Half a leopard's face and neck, soft to the touch, has to close over the steel and drives of an animatronic head. Datums are the neck axis, the floor and the head's mid-plane, where the right half is glued on. In that plane stands a 6 mm steel skull plate, with a hoop of 86 mm outside diameter around it. The jaw hinges 215 mm ahead and 425 up; its chin, 78 mm wide, drops through 20°. The left eye is a clear 25 mm rod centred 384 ahead, 60 left and 487 up, looking 45° outward, with a lamp board 36 mm behind its rim. At the rear, stretch fur joins on an upright plane 130 mm from the axis, slanted by 21° to face left. Hands will push on the nose. Needed: 20 a year.

A face is all free curves, and twenty must look the same, so it is moulded in polyurethane foam from one sculpted master. Splitting at the mid-plane lets the half draw sideways and opens the cavity for fitting.

The cavity is 43 mm deep from the mid-plane. That seats the foam on the hoop and leaves the 78 mm chin 4 mm on each side as it swings. A 3 mm recess in the shape of the skull plate takes half its thickness, so the plate both locates the foam and holds its glue when the nose is pushed.

Behind the eyes the cavity widens to a round room of 64 mm radius for the lamp boards. The eye's 25 mm hole lies at 45° to the draw and would lock the piece in its mould, so it is bored afterwards, 41 mm deep, to reach past the lamp board.

Brow, eye socket, cheekbone and whisker pad are raised or sunk by 7 to 9 mm, enough to read under fur.

The model, in CadQuery:

```python
"""Left head."""

import math
import cadquery as cq

TUBE = 30
NECK_TURN, NECK_MID = 42, 21
ARM_T = 6
ARM_Z, ARM_END_X, ARM_LAP = 575, -160, 42
JAW_X = -215
JAW_Z = 425
JAW_DROP = 38
HEAD_ROOM_Y = 43
EYE_X = -384
EYE_Y = 60
EYE_Z = 487
EYE_SPLAY = 45
EYE_D = 25
EYE_PAD_DEPTH = 36
EYE_SHEET = 3
PALATE = 28
CHEST_R = 112
CHEST_H = 158
NECK_FUR_Z = 525
NECK_FUR = 130
HEAD = [  # x and z of the crown, x and z of the throat, seven half widths from the crown down
    (-25, 694, -25, 372, 36, 66, 86, 93, 86, 66, 36),
    (-85, 669, -77, 378, 37, 68, 89, 96, 89, 68, 37),
    (-150, 654, -128, 378, 39, 72, 95, 102, 94, 70, 38),
    (-220, 640, -170, 372, 40, 77, 106, 117, 107, 79, 42),
    (-288, 620, -205, 362, 40, 78, 110, 123, 112, 82, 44),
    (-345, 589, -238, 350, 37, 72, 101, 116, 109, 81, 44),
    (-389, 546, -265, 340, 38, 74, 89, 104, 102, 78, 44),
    (-411, 500, -288, 332, 26, 50, 68, 88, 90, 72, 44),
    (-422, 452, -310, 326, 21, 33, 52, 68, 73, 63, 42),
    (-432, 408, -332, 318, 20, 32, 47, 60, 64, 58, 40),
    (-440, 374, -352, 311, 19, 31, 45, 56, 60, 55, 39),
    (-436, 352, -374, 312, 15, 26, 36, 44, 46, 42, 29),
    (-420, 337, -397, 322, 6, 10, 13, 15, 15, 13, 8),
]
FACE = [  # swellings and hollows: x, z, half length, half breadth, slant, height
    (-376, 518, 36, 17, 25, 8),  # brow
    (-366, 488, 34, 13, 5, -9),  # eye socket
    (-398, 435, 48, 12, 82, -10),  # furrow beside the bridge
    (-330, 452, 52, 26, 25, 8),  # cheekbone
    (-392, 360, 30, 27, 0, 7),  # whisker pad
    (-345, 392, 34, 18, -40, -5),  # behind the muzzle
    (-305, 535, 34, 20, 30, -5),  # temple
    (-205, 470, 85, 22, 80, -7),  # behind the jowl
]
EYE_BORE_DEPTH = 41
ROOM_R = 11


def turned(x, y, angle):
    c, s = math.cos(math.radians(angle)), math.sin(math.radians(angle))
    return cq.Vector(x * c - y * s, x * s + y * c, 0)


def polar(length, angle):
    return turned(length, 0, angle)


def on_head(x, z):
    """A point of the jaw's frame in the head's."""
    point = turned(x, z, JAW_DROP)
    return JAW_X + point.x, JAW_Z + point.y


EYE_PAD = cq.Vector(EYE_X, EYE_Y, 0) + polar(EYE_PAD_DEPTH, -EYE_SPLAY)
EYE_WEB_X = round(EYE_PAD.x - 12)
EYE_ROOM = (-318, EYE_Z, 64)
NOTCH = [(ARM_END_X + x, ARM_Z + side * (TUBE / 2 + 0.1)) for x, side in ((ARM_LAP, -1), (0, -1), (0, 1), (ARM_LAP, 1))]
SKULL = [*NOTCH, (ARM_END_X + ARM_LAP, 598), (-215, 598), (-290, 568), (EYE_WEB_X + EYE_SHEET, EYE_Z + 20), (EYE_WEB_X + EYE_SHEET, EYE_Z - 16),
         on_head(-190, 85), on_head(-190, 50), on_head(-76, 40), on_head(-76, -2), on_head(-45, -2), on_head(-12, -17), on_head(17, -17), on_head(17, 45), (-190, 522), (-148, 522)]
HEAD_ROOM = [on_head(-184, -100), on_head(-184, PALATE), on_head(-92, PALATE), (-350, 460), (-305, 540), (-222, 568), (-194, 568), (-194, 610), (-90, 610), (-90, 440),
             on_head(46, -24), on_head(30, -48), on_head(-6, -66), on_head(-16, -100)]  # open toward the neck


def eased(rows, count):
    """So many rows at even steps, on a smooth spline through the given ones."""
    steps = [math.dist(a, b) ** 0.75 for a, b in zip(rows, rows[1:])]
    rates = [[(v - u) / h for u, v in zip(a, b)] for a, b, h in zip(rows, rows[1:], steps)]
    slopes = [rates[0], *rates]
    for _ in range(30):
        inner = [[(3 * (p * k + q * h) - k * before - h * after) / (2 * (h + k)) for p, q, before, after in zip(a, b, u, v)]
                 for a, b, h, k, u, v in zip(rates, rates[1:], steps, steps[1:], slopes, slopes[2:])]
        slopes = [[(3 * p - q) / 2 for p, q in zip(rates[0], inner[0])], *inner, [(3 * p - q) / 2 for p, q in zip(rates[-1], inner[-1])]]
    out = []
    for i in range(count):
        s, k = i * sum(steps) / (count - 1), 0
        while k < len(steps) - 1 and s > steps[k]:
            s, k = s - steps[k], k + 1
        t, h = s / steps[k], steps[k]
        out.append([(1 + 2 * t) * (1 - t) ** 2 * a + t * (1 - t) ** 2 * h * p + t * t * (3 - 2 * t) * b + t * t * (t - 1) * h * q
                    for a, b, p, q in zip(rows[k], rows[k + 1], slopes[k], slopes[k + 1])])
    return out


def half_section(row, side):
    """From a to b in the middle plane, swelling to that side by the row's half widths."""
    xa, za, xb, zb, *widths = row
    a, b, out, step = cq.Vector(xa, 0, za), cq.Vector(xb, 0, zb), cq.Vector(0, side, 0), math.pi / (len(widths) + 1)
    points = [a + (b - a) * ((1 - math.cos(k * step)) / 2) + out * w for k, w in enumerate((0, *widths, 0))]
    ways = [out * (w * step / math.sin(step)) for w in (widths[0], -widths[-1])]
    curve = cq.Edge.makeSpline(points, tangents=ways, parameters=list(range(len(points))), scale=False)
    return cq.Wire.assembleEdges([curve, cq.Edge.makeLine(b, a)])


def sculpted(row, count):
    """A row of the head with more half widths, raised and sunk by the features of the face."""
    curve = next(e for e in half_section(row, 1).Edges() if e.geomType() == "BSPLINE")
    widths = []
    for k in range(1, count):
        at = curve.positionAt(k / count * (len(row) - 3), mode="parameter")
        offsets = [(turned(at.x - x, at.z - z, -slant), length, breadth, height) for x, z, length, breadth, slant, height in FACE]
        widths.append(at.y + min(at.y / 50, 1) * sum(height * math.exp(-(p.x / length) ** 2 - (p.y / breadth) ** 2) for p, length, breadth, height in offsets))
    return (*row[:4], *widths)


def egg(x, z, radius, height):
    """A spheroid about an upright axis."""
    return (
        cq.Workplane("YZ", origin=(x, 0, z))
        .ellipseArc(radius, height, -90, 90, startAtCurrent=False)
        .close()
        .revolve(360, (0, 0, 0), (0, 1, 0))
    )


side = -1

head_skin = cq.Solid.makeLoft([half_section(sculpted(row, 18), side) for row in eased(HEAD, 36)])

# A block round the neck, from the end of the head's fur on
neck_way = polar(1, NECK_MID - NECK_TURN)
neck_end = cq.Plane(
    origin=cq.Vector(0, 0, NECK_FUR_Z) - neck_way * NECK_FUR,
    xDir=polar(1, NECK_MID - NECK_TURN - 90),
    normal=neck_way,
)
block = cq.Workplane(neck_end).rect(4 * CHEST_R, 2.5 * CHEST_H).extrude(2 * CHEST_R)

# Rooms through the middle plane
room_sketch = cq.Sketch().polygon([*HEAD_ROOM, HEAD_ROOM[0]]).vertices().fillet(ROOM_R)
head_room = cq.Workplane("XZ").placeSketch(room_sketch).extrude(HEAD_ROOM_Y, both=True)
skull = cq.Workplane("XZ").polyline(SKULL).close().extrude(ARM_T / 2, both=True)

# z along the line of sight, x upward
sight = polar(1, 180 - side * EYE_SPLAY)
eye_plane = cq.Plane(
    origin=cq.Vector(EYE_X, side * EYE_Y, EYE_Z) - sight * EYE_BORE_DEPTH,
    xDir=(0, 0, 1),
    normal=sight,
)
eye_bore = cq.Workplane(eye_plane).circle(EYE_D / 2).extrude(2 * EYE_BORE_DEPTH)

result = (
    cq.Workplane(obj=head_skin)
    .cut(block)
    .cut(head_room)
    .cut(egg(*EYE_ROOM, EYE_ROOM[2]))
    .cut(skull)
    .cut(eye_bore)
)
```
